A hand knob on a thermal cycler's lid turns this nut, which drives a steel M10 x 1.5 left-hand screw down to clamp the samples with up to 250 N, at 0.42 N m. Heights count from the underside of the 2.5 mm lid frame, whose 16 mm bore carries the nut: a 24 x 16.2 x 1 mm thrust washer lies below, a clutch rotor from 2.7 to 9.5 mm has a 16.1 mm bore with flats 14.1 mm apart, and the knob turns on the nut in a socket of about 14.2 mm from 12.5 to 23 mm. The screw's tip moves between 11 and 21.5 mm, and its carrier rises round the nut's lower end with a 25.2 mm hole; we build 1,500 a year.

The screw pushes down, so the nut is pushed up against the frame. A 24 mm flange at its lower end takes that thrust through the washer, at about 1 MPa, and still fits into the carrier's hole.

Brass runs on a steel screw without seizing. The thread is 12 mm long, eight turns, and 250 N loads its flanks to only about 1.4 MPa. Above it the bore opens to 10.2 mm and the screw's tip runs free.

The outside follows the neighbours upward. A 15.94 mm journal turns in the frame. Two flats 14 mm apart begin just above the frame, so the bearing stays fully round. A groove for a 12 mm retaining clip holds the rotor down, and a 14 mm neck centres the knob. The wall at the groove is only 0.9 mm, but the thread ends below it, so no thrust crosses there.

Everything but the flats is round, so the nut is turned from bar and the flats are milled.

CAD program (FreeCAD, mm):

```python
"""Drive nut; z = 0 is its lower end, 2.5 mm below the underside of the lid frame."""

import FreeCAD as App
import Part
from FreeCAD import Vector

LID_FRAME_Z = 201.5
LEAD_D = 10
NUT_Z, NUT_D, NUT_FLATS, NUT_FLANGE, NUT_L, NUT_THREAD = LID_FRAME_Z - 2.5, 16, 14, 24, 25.4, 12
ROTOR_Z = 204.2
ROTOR_H = 6.8


def turned(points):
    """A half section (r, z), revolved."""
    corners = [Vector(r, 0, z) for r, z in points]
    face = Part.Face(Part.makePolygon(corners + corners[:1]))
    return face.revolve(Vector(0, 0, 0), Vector(0, 0, 1), 360)


NUT_GROOVE, NUT_GROOVE_D, NUT_GROOVE_W = ROTOR_Z + ROTOR_H + 0.1 - NUT_Z, 12, 1.35  # DIN 6799 size 12
JOURNAL_D, FLANGE_T, NUT_BORE, FLATS_Z = NUT_D - 0.06, 1.5, 10.2, ROTOR_Z - NUT_Z - 0.1

journal, neck, groove, above = JOURNAL_D / 2, NUT_FLATS / 2, NUT_GROOVE_D / 2, NUT_GROOVE + NUT_GROOVE_W
nut = turned([(LEAD_D / 2, 0), (NUT_FLANGE / 2, 0), (NUT_FLANGE / 2, FLANGE_T), (journal, FLANGE_T), (journal, NUT_GROOVE), (groove, NUT_GROOVE), (groove, above), (neck, above),
              (neck, NUT_L - 0.5), (neck - 0.5, NUT_L), (NUT_BORE / 2, NUT_L), (NUT_BORE / 2, NUT_THREAD), (LEAD_D / 2, NUT_THREAD)])

# the flats end in the groove, the neck above is no wider than they are
flats_h = NUT_GROOVE + NUT_GROOVE_W / 2 - FLATS_Z
for y in (neck, -neck - 4):
    nut = nut.cut(Part.makeBox(20, 4, flats_h, Vector(-10, y, FLATS_Z)))

result = nut
Part.show(result)
```
